At the front of each rubber track a free-running wheel turns the belt back. Please design that wheel.

The belt is 48 mm wide and must wrap at 55 mm radius. A single row of lugs runs along its middle: 7 mm high, 12.5 mm wide at the foot. The lugs must not touch the wheel's bottom and should keep the belt from wandering.

The wheel turns on two sealed 6001 bearings (12 × 28 × 8 mm) whose outer faces lie 12 mm either side of the belt's middle. Their inner rings are clamped hard through a sleeve exactly 8 mm long; the outer rings must not be squeezed endwise. Side plates stand 21 mm either side of the middle.

Radial load reaches 400 N, at about 80 rpm, in water and grit. Two per vehicle, 300 a year.

Acetal suits a wet wheel with a modest load: it does not corrode and runs quietly against rubber. 400 N over two 28 × 8 mm seats is only 0.9 MPa. At 300 a year it is turned from rod, without a mould.

The rim is 110 mm in diameter and 32 mm wide, leaving 5 mm to each side plate. A groove 14 mm wide and 9 mm deep gives the lugs 0.75 mm at each side and 2 mm below, so its walls guide the belt.

The bearing seats are 0.09 mm under size, since plastic needs more grip than metal. Their shoulders stand 7.7 mm apart against the 8 mm sleeve, which leaves each outer ring 0.15 mm of play.

Both faces are dished 4 mm to bring the hub to the bearing faces. Six 18 mm holes on a 60 mm circle lighten the web and leave 7 mm of material toward both the seat and the groove.

The model, in FreeCAD:

```python
"""Idler."""

import math

import FreeCAD as App
import Part
from FreeCAD import Vector

LEAD_IN = 0.5
END_WHEEL_D = 110
WHEEL_W = 32
GROOVE_W, GROOVE_DEPTH = 14, 9  # room for the track's lugs
B6001 = (12, 28, 8, 17.1)
ACETAL_GRIP = 0.09
SHOULDER, END_FLOAT = 2, 0.15  # behind an outer ring, and its play there, so that no pair of bearings is clamped endwise
IDLER_DISH_D, IDLER_DISH = 84, 4
IDLER_HOLES, IDLER_HOLE_D, IDLER_HOLE_PCD = 6, 18, 60


def contour(corners):
    """A turned contour as (diameter, z) points, from low z to high; a third number chamfers that corner, at an end against the end face."""
    points = []
    for k, (d, z, *size) in enumerate(corners):
        if not size:
            points.append((d, z))
            continue
        for d2, z2 in (corners[k - 1][:2] if k else (d - 1, z), corners[k + 1][:2] if k < len(corners) - 1 else (d - 1, z)):
            run = math.hypot((d2 - d) / 2, z2 - z)
            points.append((d + (d2 - d) * size[0] / run, z + (z2 - z) * abs(size[0]) / run))
    return points


def bore(corners):
    """As contour, for a bore: chamfers at its ends open outward."""
    return contour([(*c[:2], -c[2]) if len(c) == 3 and k in (0, len(corners) - 1) else c for k, c in enumerate(corners)])


def section(outside, inside):
    """The half section between an outer contour and a bore, to revolve about Z."""
    points = [Vector(d / 2, 0, z) for d, z in outside + inside[::-1]]
    return Part.Face(Part.makePolygon(points + points[:1]))


def circle_of(count, pcd):
    return [(pcd / 2 * math.cos(math.radians(360 * k / count)), pcd / 2 * math.sin(math.radians(360 * k / count))) for k in range(count)]


def wheel_contours(d, bearing, dish_d, dish):
    """A wheel with a groove for the lugs and a dish and a bearing seat in each face."""
    half, groove, seat = WHEEL_W / 2, GROOVE_W / 2, bearing[1] - ACETAL_GRIP
    hub = half - dish
    outside = [(d - 2 * GROOVE_DEPTH, groove), (d, groove, LEAD_IN), (d, half, 1)]
    inside = [(bearing[1] - 2 * SHOULDER, hub - bearing[2] - END_FLOAT), (seat, hub - bearing[2] - END_FLOAT), (seat, hub, LEAD_IN), (dish_d, hub), (dish_d, half, LEAD_IN)]
    both = lambda corners: [(c[0], -c[1], *c[2:]) for c in corners[::-1]] + corners
    return contour(both(outside)), bore(both(inside))


IDLER = wheel_contours(END_WHEEL_D, B6001, IDLER_DISH_D, IDLER_DISH)
IDLER_HOLE_PLACES = circle_of(IDLER_HOLES, IDLER_HOLE_PCD)

idler = section(*IDLER).revolve(Vector(0, 0, 0), Vector(0, 0, 1), 360)
idler = idler.cut([Part.makeCylinder(IDLER_HOLE_D / 2, WHEEL_W, Vector(x, y, -WHEEL_W / 2)) for x, y in IDLER_HOLE_PLACES])

result = idler
Part.show(result)
```
